When a robot finger's knuckle turns, this part makes the next joint curl with it. It connects a fixed lug on the knuckle's housing to a lever behind the middle joint.

Datum: the lug's pin, x toward the lever's pin, 33.1 mm away. At the lug it turns on a 3.02 mm bronze sleeve, in a slot with a round end of 2.9 mm radius. At the lever it turns on a hardened 2.02 mm pin. Both slots are 2.2 mm wide.

The housing is in the way: with the finger open, its round of 7.5 mm radius is centred at x = 8.5, y = −6.0.

Five kilograms hung on the fingertip press the pins together with about 350 N. 160 a year, indoors, greased at the pins.

A straight bar 3.2 mm wide would cut about 3 mm into the housing's round, so the link is bowed. An arc carries it over the housing with about 1 mm to spare, and a straight run leads to the lever.

The bow costs strength. Its centreline stands 4.2 mm off the line of the pins, so 350 N bends it with 1.5 N·m. On a section of 2 × 3.2 mm that is 430 MPa, plus 55 MPa of direct pressure. Wear steel of 450 HB has ample reserve; mild steel would yield.

The 2 mm thickness leaves 0.1 mm on each side in the slots. The larger eye, 5.2 mm across, fits the lug's slot. The outline is laser-cut from plate, and both holes are reamed, to 3.06 and 2.06 mm, for 0.04 mm of play. Blackening finishes it.

CAD program (OpenSCAD, mm):

```openscad
// Knuckle link. A bowed bar that passes in front of one joint and pushes behind the next.

$fn = 96;

KNUCKLE_LEAN = 9;
MIDDLE_LEAN = 4;
RUN_FIT = 0.04;
FIRST_L = 35;
EYE_R = 2.3;
LINK_FOOT = [-9.7, -3.8];   // [y, z]
LEVER_PIN = [5.5, -9.8];
LINK_T = 2;
LINK_W = 3.2;
PIN_D = 2;
BUSH_D = 3;

PIN_OVER = 0.02;            // the pins are pressed in until they are flush
RUN_D = PIN_D + PIN_OVER + RUN_FIT;
TIGHT_R = BUSH_D / 2 + 0.01;

eps = 0.01;

function lean(p, a) = [p[0] * cos(a) + p[1] * sin(a), p[1] * cos(a) - p[0] * sin(a)];
function polar(r, a) = r * [cos(a), sin(a)];

link_end = lean([0, FIRST_L] + lean(LEVER_PIN, MIDDLE_LEAN), KNUCKLE_LEAN);
bow = [11, 4];
foot_eye = EYE_R + 0.3;
foot_bore = 2 * TIGHT_R + RUN_FIT;

end = [norm(link_end - LINK_FOOT), 0];

// The arc leaves the straight at the bow, tangent to it, and ends at the origin.
straight = bow - end;
bow_a = atan2(straight[1], straight[0]) - 90;
bow_r = (bow * bow) / (2 * bow * polar(1, bow_a));
bow_centre = bow - polar(bow_r, bow_a);
foot_a = atan2(-bow_centre[1], -bow_centre[0]);
steps = 32;

function bow_arc(r) = [
    for (i = [0:steps]) bow_centre + polar(r, bow_a + (foot_a - bow_a) * i / steps)
];

module bowed_strip() {
    inner = bow_arc(bow_r - LINK_W / 2);
    polygon(concat(
        [end + polar(LINK_W / 2, bow_a)],
        bow_arc(bow_r + LINK_W / 2),
        [for (i = [steps:-1:0]) inner[i]],
        [end - polar(LINK_W / 2, bow_a)]
    ));
}

module bore(at, d) {
    translate([at[0], at[1], -eps])
        cylinder(d = d, h = LINK_T + 2 * eps);
}

difference() {
    linear_extrude(height = LINK_T)
        union() {
            bowed_strip();
            circle(r = foot_eye);
            translate(end) circle(r = EYE_R);
        }
    bore([0, 0], foot_bore);
    bore(end, RUN_D);
}
```
